The fan cowl of a milling spindle stands up above a robot's tool plate, where staves and people can knock it. Two identical plates, one above the other, are to guard it. Let x run forward from the tool plate's rear face, y from its middle.

- Tool plate's top edge: 25 mm thick, M6 threads at x 12.5, y ±95.
- Cowl: 124 mm along x, 180 along y, ends rounded to 61 mm; centre at x 155; 46 mm high above that edge. Its air must get out upward.
- Spacer posts: 12 mm diameter, 45 long, for M6. Air hoses lie flat between the plates.
- Air fittings stand beyond y ±145.
- A knock of 500 N at the front edge must not bend a plate.
- 2,000 plates a year.

If both plates are to be alike, the opening has to pass the cowl in the lower one and let the fan blow through the upper one. It measures 132 × 190 mm, 4 to 5 mm clear all round. With 8 mm plates and 45 mm posts, the upper one sits 7 mm above the cowl.

Round the opening runs a band 20 mm wide. The two front screw holes lie in its corners, where 6 mm of metal remains on the inner side. Towards the tool plate the outline widens to 286 mm. A second slot, 40 × 180 mm, lies there.

A 500 N knock on one plate alone gives about 105 MPa in the band, well within 6061-T6. The shape is flat, so it is laser-cut, with the holes drilled in a jig. Tumbling takes the sharp edges off.

The part in CadQuery (millimetres):

```python
"""Guard plate."""

import cadquery as cq

TOOL_T = 25
SPINDLE_X = 155
GUARD_T = 8
GUARD = [(SPINDLE_X + 86, 115, 85), (95, 115, 50), (45, 143, 15), (0, 143, 6)]  # x, y, corner radius
GUARD_WINDOWS = [(SPINDLE_X, 132, 190, 65), (50, 40, 180, 19)]  # centre x, width, height, corner radius
GUARD_HOLES = [(x, s * y) for x, y in ((TOOL_T / 2, 95), (SPINDLE_X + 62, 73)) for s in (-1, 1)]

upper = [(x, y) for x, y, _ in GUARD]
lower = [(x, -y) for x, y in reversed(upper)]
guard = cq.Workplane("XY").polyline(upper + lower).close().extrude(GUARD_T)
for x, _, radius in GUARD:
    guard = guard.edges("|Z").filter(lambda e: abs(e.Center().x - x) < 0.01).fillet(radius)

for x, width, height, radius in GUARD_WINDOWS:
    window = (
        cq.Workplane("XY")
        .center(x, 0)
        .rect(width, height)
        .extrude(GUARD_T)
        .edges("|Z")
        .fillet(radius)
    )
    guard = guard.cut(window)

holes = cq.Workplane("XY").pushPoints(GUARD_HOLES).circle(6.6 / 2).extrude(GUARD_T)
guard = guard.cut(holes)

result = guard
```
